- Two of these hold one towing eye at the nose of a 3.8-tonne tracked machine.
- Datum: the axis of a 50 mm steel tube across the nose; x forward, z up.
- An arm 40 wide comes up to the tube from behind and below. One cheek stands on each side of it.
- The eye screws into a steel block 64 wide and 60 high. Its rear face is at x = 90 and its middle at z = -7.
- Tube, arm and block are all structural steel, joined permanently to the cheeks.
- The cheeks are put on from the tube's free end.
- Pull: 12 kN forward through the block's middle, shared by two cheeks.
- Mud, water, paint. Four a machine, 160 a year.

Each cheek must bring 6 kN from the block back to the tube, so a flat plate in line with the pull is enough. I laser-cut it from 12 mm S355 and weld it. Two cheeks and the 40 mm arm between them make up exactly the block's 64 mm.

A closed 50.5 mm hole slides along the tube. It sits a quarter of a millimetre low, because the plate hangs on the tube until it is welded. The steel round the hole is at least 10 mm wide, and even with a poor weld the tube cannot pull out.

The front edge covers the block's full 60 mm for a long seam. Behind it the lower edge is notched upward. The narrowest section runs 27 mm from that notch to the upper front corner. The pull passes 20 mm below its middle, which gives about 100 MPa with the direct tension, a factor of 3.5 to yield.

The model, in CadQuery:

```python
"""Tow cheek, drawn flat about the tube's axis: x forward, y up (the brief's z), z along the tube."""

import cadquery as cq

BAR_D = 50
BAR_HOLE = BAR_D + 0.5
CHEEK_T = 12
TOW_BLOCK_X = 90
TOW_BLOCK_H = 60
EYE_Z = -7
CHEEK_OUTLINE = [(-37, 26), (-37, -19), (-22, -37), (18, -37), (38, -7), (72, 3), (82, EYE_Z - TOW_BLOCK_H / 2), (TOW_BLOCK_X, EYE_Z - TOW_BLOCK_H / 2),
                 (TOW_BLOCK_X, EYE_Z + TOW_BLOCK_H / 2), (73, 43), (-22, 43)]

plate = (
    cq.Workplane("XY")
    .polyline(CHEEK_OUTLINE)
    .close()
    .extrude(CHEEK_T / 2, both=True)
    .cut(
        cq.Workplane("XY")
        .center(0, (BAR_D - BAR_HOLE) / 2)  # it hangs on the bar
        .circle(BAR_HOLE / 2)
        .extrude(CHEEK_T, both=True)
    )
)

result = plate
```
